- The still frame of an optical encoder. It carries the spindle's bearings, a lamp and the circuit board.
- Datum: its front face on the axis; x across, y up, distances rearwards.
- In front: a flat spring 0.3 thick, fixed by two M3 at (0, ±23.7). The same spring is held to the motor by M3 heads at (±23.7, 0), which need driver access from behind.
- Bearings: 21 outside at 4.2 to 9.2, and 24 outside at 10.7 to 15.7.
- Glass disc: 39 across, at 18.7 to 19.7, turning at 5000 rpm.
- Lamp: 4.7 across at (0, 17), its tip at 17.2.
- Board: front face at 21.7; M2.5 at radius 23.5 (30°, 150°, 270°), 2 mm dowels at radius 24.5 (50°, 230°).
- Room 60 across; about 110 °C; 12,000 a year.

Bearings, lamp and board must keep their places to each other, so I make them one piece. Posts, bosses and plate all draw along the axis, which suits die-casting in A380.

The plate is 56 across and 3 thick. It lies 2.5 behind the datum, with only two pads reaching the spring, so the spring can flex. Notches 7.5 wide at the sides let a driver reach the motor's screws.

Both bearing seats are bored in one chucking, which keeps them in line. They are 0.02 larger than the rings, as room for the adhesive that holds them.

The posts are slim, about 6 mm for the screws and 5 mm for the dowels, and stand about 1 mm or more clear of the glass disc. Their ends are cut together to set the board's height, and with it the optical gap. Two reamed dowel holes place the board, and the screws only hold it. The lamp's boss stops at 15.2, short of the disc.

The part in CadQuery (millimetres):

```python
"""Encoder base. The origin is the brief's datum, but z points forwards, so distances rearwards are negative; seen from the front, x points right and y up."""

import math
import cadquery as cq

STOCK = 0.5  # left on castings where they are machined
PITCH = {2.5: 0.45, 3: 0.5}
COUPLING_EYE = (-10, 21.5)
EYE_D = 7
ENCODER_BASE_D = 56
ENCODER_BASE_T = 3
BASE_PAD_H = 2.5
ENCODER_BEARINGS = (((12, 21, 5), -4.2), ((15, 24, 5), -10.7))  # 6801 and 6802, and their front faces on the base
BOND = 0.02
POST_R = 23.5
POST_D = 6
DOWEL = (2, 6)
DOWEL_R = 24.5
DOWEL_DEEP = 4
DOWEL_PILOT = (1.9, 4.6)
TRACK_R = 17
LAMP_D = 4.7
CODE_DISC = (10, 39, 1)
DISC_FLANGE_T = 2
ARRAY = (5, 5, 1.2)
OPTICAL_GAP = 0.8
BEARING_HUB_END = ENCODER_BEARINGS[1][1] - ENCODER_BEARINGS[1][0][2]
DISC_SEAT = BEARING_HUB_END - 1 - DISC_FLANGE_T
POST_L = CODE_DISC[2] + OPTICAL_GAP + ARRAY[2] - DISC_SEAT


def polar(r, degrees):
    return r * math.cos(math.radians(degrees)), r * math.sin(math.radians(degrees))


def turned(point, degrees):
    c, s = polar(1, degrees)
    return point[0] * c - point[1] * s, point[0] * s + point[1] * c


def ring_of(point, count):
    return [turned(point, k * 360 / count) for k in range(count)]


def lean(depth, degrees):
    return depth * math.tan(math.radians(degrees))


POSTS, DOWELS = ring_of((0, -POST_R), 3), ring_of(polar(DOWEL_R, 50), 2)
EYE_R = math.hypot(*COUPLING_EYE)
COUPLING_SCREWS = ring_of((0, EYE_R), 2)


def section(corners):
    """Half a section through (r, z) corners, revolved about z."""
    return cq.Workplane("XZ").polyline(corners).close().revolve(360, (0, 0), (0, 1))


def bores(plane, spots, d, depth, thread=False, run_out=3):
    """Holes into a plane; a tapped one is drilled some pitches on and ends in the drill's point."""
    floor = [(0, -depth)]
    if thread:
        core = (d - PITCH[d]) / 2
        end = -depth - run_out * PITCH[d]
        floor = [(core, -depth), (core, end), (0, end - lean(core, 20))]
    one = section([(0, 0), (d / 2, 0), (d / 2, -depth), *floor]).val()
    return cq.Workplane(plane).newObject([one.moved(plane.location * cq.Location((x, y, 0))) for x, y in spots])


def bosses(plane, spots, d, height, draft):
    """Round bosses that stand on a plane and narrow with the draft."""
    return cq.Workplane(plane).pushPoints(spots).circle(d / 2).extrude(height, taper=draft)


def front(z):
    return cq.Plane(origin=(0, 0, z), xDir=(1, 0, 0), normal=(0, 0, 1))


def rear(z):
    """A face that looks rearwards, along -z; mirrored() gives its x and y."""
    return cq.Plane(origin=(0, 0, z), xDir=(-1, 0, 0), normal=(0, 0, -1))


def mirrored(spots):
    return [(-x, y) for x, y in spots]


TAPPED = {"post": 6, "coupling": 6.5}  # thread depths

(SMALL_BEARING, SMALL_BEARING_Z), (LARGE_BEARING, LARGE_BEARING_Z) = ENCODER_BEARINGS
SMALL_SEAT_R, LARGE_SEAT_R = ((size[1] + BOND) / 2 for size in (SMALL_BEARING, LARGE_BEARING))
BASE_BACK = -BASE_PAD_H - ENCODER_BASE_T
BASE_FLAT = 1 - ENCODER_BASE_D / 2
LAMP_SEAT = BEARING_HUB_END + STOCK
ENCODER_BASE_BORE = [(LARGE_SEAT_R + 0.8, BEARING_HUB_END - 0.5), (LARGE_SEAT_R, BEARING_HUB_END + 0.3), (LARGE_SEAT_R, LARGE_BEARING_Z), (SMALL_SEAT_R, LARGE_BEARING_Z), (SMALL_SEAT_R, 1 - BASE_PAD_H)]


def encoder_base_casting():
    draft = lean(ENCODER_BASE_T, 3)
    notch_w = EYE_D + 0.5
    notch = (
        cq.Workplane("XY", origin=(EYE_R + 5, 0, -BASE_PAD_H))
        .slot2D(10 + notch_w, notch_w)
        .workplane(offset=-ENCODER_BASE_T)
        .slot2D(10 + notch_w + 2 * draft, notch_w + 2 * draft)
        .loft(ruled=True)
    )
    below_flat = (
        cq.Workplane("YZ")
        .polyline([(BASE_FLAT, -BASE_PAD_H), (BASE_FLAT + draft, BASE_BACK), (-ENCODER_BASE_D, BASE_BACK), (-ENCODER_BASE_D, -BASE_PAD_H)])
        .close()
        .extrude(ENCODER_BASE_D, both=True)
    )
    back = rear(BASE_BACK)
    return (
        bosses(rear(-BASE_PAD_H), [(0, 0)], ENCODER_BASE_D, ENCODER_BASE_T, 3)
        .cut(below_flat)
        .cut(notch)
        .cut(notch.mirror("YZ"))
        .union(bosses(front(-BASE_PAD_H), COUPLING_SCREWS, EYE_D - 0.6, BASE_PAD_H, 3))
        .union(bosses(back, [(0, 0)], 2 * LARGE_SEAT_R + 5, BASE_BACK - BEARING_HUB_END, 1.5))
        .union(bosses(back, mirrored(POSTS), POST_D + 0.6, BASE_BACK + POST_L, 1.2))
        .union(bosses(back, mirrored(DOWELS), POST_D - 0.6, BASE_BACK + POST_L, 1.2))
        .union(bosses(back, [(0, TRACK_R)], LAMP_D + 4, BASE_BACK - LAMP_SEAT, 2))
        .union(bosses(back, COUPLING_SCREWS[:1], POST_D + 0.6, 4.5, 3))
    )


base = encoder_base_casting()
base = base.cut(section([*ENCODER_BASE_BORE, (0, ENCODER_BASE_BORE[-1][1]), (0, ENCODER_BASE_BORE[0][1])]))
base = base.cut(bores(rear(-POST_L), mirrored(POSTS), 2.5, TAPPED["post"], thread=True))
for hole in (DOWEL_PILOT, (DOWEL[0], DOWEL_DEEP)):
    base = base.cut(bores(rear(-POST_L), mirrored(DOWELS), *hole))
base = base.cut(bores(front(0), COUPLING_SCREWS, 3, TAPPED["coupling"], thread=True))
base = base.cut(bores(front(0), [(0, TRACK_R)], LAMP_D + 0.05, -LAMP_SEAT))

result = base
```
